The disc joins the magnet yoke of an outer-rotor motor to its shaft line, at 1.3 N m peak and 2,350 rpm. All depths run rearward from its front end. Two 10 × 15 × 4 bearings carry it, from 0 to 4 and from 9.5 to 13.5 mm. A steel yoke, 68 mm outside and 64.2 inside, ends at 7 mm, and the magnets inside it end at 4. The stator's coils reach back to 6.2 mm within a 58 mm circle, and a fixed wall stands at 9.5. Beside the yoke a fixed lead guard stands at 35 mm radius, and runs into the plane of that wall with a 2.9 mm inside round. From the front comes a sun gear with a 4 mm ground shank, 5 long, then a 3.5 mm knurled stub, 3.5 long, that takes the torque. A 6 × 2.5 sensor magnet must show at the rear, at 14.3 mm. 1,500 motors a year.

Coils and wall leave 3.3 mm for the web. I make it 1.5 mm thick, from 7 to 8.5, with 0.8 mm to the coils and 1 mm to the wall. A 0.8 mm chamfer on its rear rim keeps 0.7 mm to the guard's round. Six 5 mm spokes between windows keep the rotating mass down. Hub and web are one piece turned from 6061, dished and spoked on the mill, so the yoke's spigot and the journals share an axis. The spigot is 64.16 mm, from 4 to 7 mm, just behind the magnets, with 0.04 mm of play for adhesive. The journals are 10.004 mm, a light press that hardly uses up the thin bearings' clearance. The sun's shank slips into a 4 mm bore under the front bearing. Its knurled stub is pressed in between the two journals, so that the press swells neither of them. The sensor magnet has its own seat in the rear end.

The model, in build123d:

```python
"""Rotor disc, built along z from its front end (z = 0) toward the rear.

The stations (..._AT) count from a datum 43 mm before that end: take 43 off for the disc's own depths.
"""

from math import cos, radians, sin
from typing import NamedTuple
from build123d import *

EDGE = 0.3  # lead-in and edge chamfer
BEARING_GRIP = 0.004  # k5 journals: inside the thin bearings' radial clearance
SLIP = 0.04  # play of the yoke's bonded seat


class Bearing(NamedTuple):
    bore: float
    outside: float
    width: float


ROTOR_BEARING = Bearing(10, 15, 4)  # 6700-2RS; C3, for its aluminium journal
SHANK_D = 4
SHANK_L = 5
STUB_D = 3.5
ROTOR_AT = 43
REAR_WALL_AT = 52.5
WINDOW_FILLET = 3
YOKE_D = 68
YOKE_BORE = 64.2
WEB_AT = 50
WEB_T = 1.5
WEB_CHAMFER = 0.8
ROTOR_SHOULDER_D, DISH_D, ROTOR_END_AT = 11.5, 61.5, 57.3
ROTOR_SPOKES, ROTOR_SPOKE_W, ROTOR_WINDOW_R = 6, 5, (12, 27)
SENSOR_MAGNET_D, SENSOR_MAGNET_L = 6, 2.5


def polar(r, angle):
    return r * cos(radians(angle)), r * sin(radians(angle))


def spaced(count, first=0):
    return [first + k * 360 / count for k in range(count)]


def half_section(outside, inside):
    """The (radius, z) points round a turned shape, with its chamfers cut."""
    corners = outside + inside[::-1]
    points = []
    for k, (d, z, *chamfer_size) in enumerate(corners):
        here = Vector(d / 2, z)
        for d2, z2, *_ in (corners[k - 1], corners[(k + 1) % len(corners)]) if chamfer_size else ():
            points.append(tuple(here + (Vector(d2 / 2, z2) - here).normalized() * chamfer_size[0])[:2])
        if not chamfer_size:
            points.append((d / 2, z))
    return points


def section(outside, inside):
    with BuildSketch(Plane.XZ) as sketch:
        with BuildLine():
            Polyline(*half_section(outside, inside), close=True)
        make_face()
    return sketch.sketch


def spoked_windows(radii, spokes, spoke_w):
    with BuildSketch() as sketch:
        Circle(radii[1])
        Circle(radii[0], mode=Mode.SUBTRACT)
        with PolarLocations(radii[1] / 2, spokes):
            Rectangle(radii[1] + 1, spoke_w, mode=Mode.SUBTRACT)
        fillet([v for v in sketch.vertices() if min(abs(Vector(v).dot(Vector(polar(1, a + 90)))) for a in spaced(spokes)) < spoke_w / 2 + 0.01], WINDOW_FILLET)
    return sketch.sketch


def behind(front, corners):
    """Corners given by their stations, for a piece whose front face lies at front."""
    return [(d, at - front, *rest) for d, at, *rest in corners]


ROTOR_SHOULDER_AT = ROTOR_AT + ROTOR_BEARING.width
JOURNAL_D, MAGNET_SEAT_D = ROTOR_BEARING.bore + BEARING_GRIP, SENSOR_MAGNET_D + 0.05
SENSOR_MAGNET_AT, SHANK_BORE_L = ROTOR_END_AT - SENSOR_MAGNET_L, SHANK_L + EDGE
ROTOR = (
    behind(ROTOR_AT, [
        (JOURNAL_D, ROTOR_AT, EDGE), (JOURNAL_D, ROTOR_SHOULDER_AT), (YOKE_BORE - SLIP, ROTOR_SHOULDER_AT, EDGE), (YOKE_BORE - SLIP, WEB_AT),
        (YOKE_D, WEB_AT), (YOKE_D, WEB_AT + WEB_T, WEB_CHAMFER), (ROTOR_SHOULDER_D, WEB_AT + WEB_T), (ROTOR_SHOULDER_D, REAR_WALL_AT),
        (JOURNAL_D, REAR_WALL_AT), (JOURNAL_D, ROTOR_END_AT, EDGE)]),
    behind(ROTOR_AT, [
        (SHANK_D, ROTOR_AT, 0.2), (SHANK_D, ROTOR_AT + SHANK_BORE_L), (STUB_D, ROTOR_AT + SHANK_BORE_L), (STUB_D, SENSOR_MAGNET_AT),
        (MAGNET_SEAT_D, SENSOR_MAGNET_AT), (MAGNET_SEAT_D, ROTOR_END_AT, 0.2)]),
)

with BuildPart() as disc:
    revolve(section(*ROTOR), axis=Axis.Z)
    with BuildSketch():
        Circle(DISH_D / 2)
        Circle(ROTOR_SHOULDER_D / 2, mode=Mode.SUBTRACT)
    extrude(amount=WEB_AT - ROTOR_AT, mode=Mode.SUBTRACT)
    extrude(spoked_windows(ROTOR_WINDOW_R, ROTOR_SPOKES, ROTOR_SPOKE_W), ROTOR_END_AT - ROTOR_AT, dir=(0, 0, 1), mode=Mode.SUBTRACT)

result = disc.part
```
